A 100 g battery is strapped on top of this deck, which roofs a small quadcopter. At full throttle the battery presses down with 5 N. With the craft's centre as datum and x aft, the battery's load acts at x = 0. Six M2 standoffs carry the deck at (−24.5, ±7.5), (21.7, ±9) and (59.7, ±8) mm, with screws from above. Propeller discs 76.2 mm across turn nearby, centred at (±43.1, ±55.2). Camera lugs stand ahead of x = −28.7. At the tail a 7 mm antenna tube leans aft through deck level on the centre line, its front at x = 58.3 at the deck's underside. The shop routs sheet, but has no fibre-epoxy grades. Yearly need: 500, as light as the load allows.

The load is light and the span short. Between the standoffs at x = −24.5 and 21.7 the battery bends the deck by 58 N mm. A strip of 2 mm phenolic laminate, 21 mm wide, can lose a 10 mm band to openings and still see only 58 / (11 × 2² / 6) = 8 MPa. So the middle is opened up to save weight, and 5.5 mm rails are left along both sides of the battery's span.

The deck is 90 mm long. It swells only at the middle standoffs, which stand wider, and its edge stays 6.5 mm clear of the propeller discs. The front stops 1 mm short of the camera lugs. The tail is forked to x = 57, which clears the antenna tube by about 1 mm.

All of it is routed from one side, and the six screw holes are countersunk on top as lead-ins. Some ribs between the central openings are only about 1 mm wide; the strength above does not count on them.

The model, in CadQuery:

```python
"""Deck."""

import math
import cadquery as cq

PLATE_T = 2
M2_CLEAR = 2.2
HOLE_LEAD = 0.3  # countersink where a standoff screw enters the deck
FRONT_POST, MIDDLE_POST, REAR_POST = (-24.5, 7.5), (21.7, 9), (59.7, 8)
DECK_SIDE = [(-27.7, 10.5, 3.2), (17.5, 10.5, 10), (MIDDLE_POST[0], 11.9, 6), (25.9, 10.5, 10), (62.2, 10.5, 2.6),
             (62.2, 5.9, 2.1), (57, 3.3, 5.2)]
CHEVRON_X, CHEVRON_PITCH, CHEVRON_W, CHEVRON_HALF, CHEVRON_SWEEP = 27.6, 7.3, 3.3, 5.7, 2.7
SLASH_X, SLASH_PITCH, SLASH_W, SLASH_HALF, SLASH_LEAN = -18.9, 5.55, 3.4, 5, 6
VENT_R = 0.8
FORK_VENT = [(-2.45, -5, VENT_R), (-0.35, -5, VENT_R), (2.95, 0.5, 1.2), (12.6, 0.5, 0.9), (12.6, 2.3, 0.9), (4.3, 2.3, 0),
             (5.1, 3.2, 1.2), (10, 3.2, 0.9), (10, 5, 0.9), (3.55, 5, 5)]
HOOK_VENT = [(1.1, -5, VENT_R), (13.5, -5, 0.9), (13.5, -3.2, 0.9), (4.3, -3.2, 0), (4.9, -2.2, 0.6), (15.4, -2.2, 3.6),
             (15.4, 5, 3.4), (11.1, 5, 0.9), (11.1, 3.2, 0.9), (13.6, 3.2, 1.6), (13.6, -0.4, 1.8), (3.85, -0.4, 1.5)]
TIE_SLOT = (52.7, 5, 3.1, 2.2)  # x, y, length, width


def mirrored(half):
    """The whole of an outline that is symmetric about x."""
    return [*half, *((x, -y, r) for x, y, r in reversed(half) if y)]


def pair(x, y):
    return [(x, -y), (x, y)]


def outline(corners):
    """A closed sketch through corners (x, y, radius), each rounded to its radius."""
    points, bends = [cq.Vector(x, y) for x, y, _ in corners], []
    for k, (point, (_, _, radius)) in enumerate(zip(points, corners)):
        back, ahead = (points[k - 1] - point).normalized(), (points[(k + 1) % len(points)] - point).normalized()
        half = back.getAngle(ahead) / 2
        reach, rise = radius / math.tan(half), radius / math.sin(half) - radius
        bends.append((point + back * reach, point + (back + ahead).normalized() * rise, point + ahead * reach))
    sketch = cq.Workplane("XY").moveTo(bends[-1][2].x, bends[-1][2].y)
    for before, (start, middle, end) in zip(bends[-1:] + bends, bends):
        if (start - before[2]).Length > 1e-6:
            sketch = sketch.lineTo(start.x, start.y)
        if (end - start).Length > 1e-6:
            sketch = sketch.threePointArc((middle.x, middle.y), (end.x, end.y))
    return sketch.close()


LONG_POSTS, SHORT_POSTS = pair(*FRONT_POST), pair(*MIDDLE_POST) + pair(*REAR_POST)
DECK_HOLES = LONG_POSTS + SHORT_POSTS

deck = outline(mirrored(DECK_SIDE)).extrude(PLATE_T)

vents = [FORK_VENT, HOOK_VENT]
for k in range(3):
    x = CHEVRON_X + k * CHEVRON_PITCH
    vents.append(mirrored([(x + CHEVRON_SWEEP, 0, 0.5), (x, CHEVRON_HALF, VENT_R), (x + CHEVRON_W, CHEVRON_HALF, VENT_R),
                           (x + CHEVRON_W + CHEVRON_SWEEP, 0, VENT_R)]))
    x = SLASH_X + k * SLASH_PITCH
    vents.append([(x, -SLASH_HALF, VENT_R), (x + SLASH_W, -SLASH_HALF, VENT_R),
                  (x + SLASH_W + SLASH_LEAN, SLASH_HALF, VENT_R), (x + SLASH_LEAN, SLASH_HALF, VENT_R)])
for vent in vents:
    deck = deck.cut(outline(vent).extrude(PLATE_T))

deck = deck.cut(cq.Workplane("XY").pushPoints(pair(*TIE_SLOT[:2])).slot2D(*TIE_SLOT[2:]).extrude(PLATE_T))

deck = (
    deck.copyWorkplane(cq.Workplane("XY", origin=(0, 0, PLATE_T)))
    .pushPoints(DECK_HOLES)
    .cskHole(M2_CLEAR, M2_CLEAR + 2 * HOLE_LEAD, 90)
)

result = deck
```
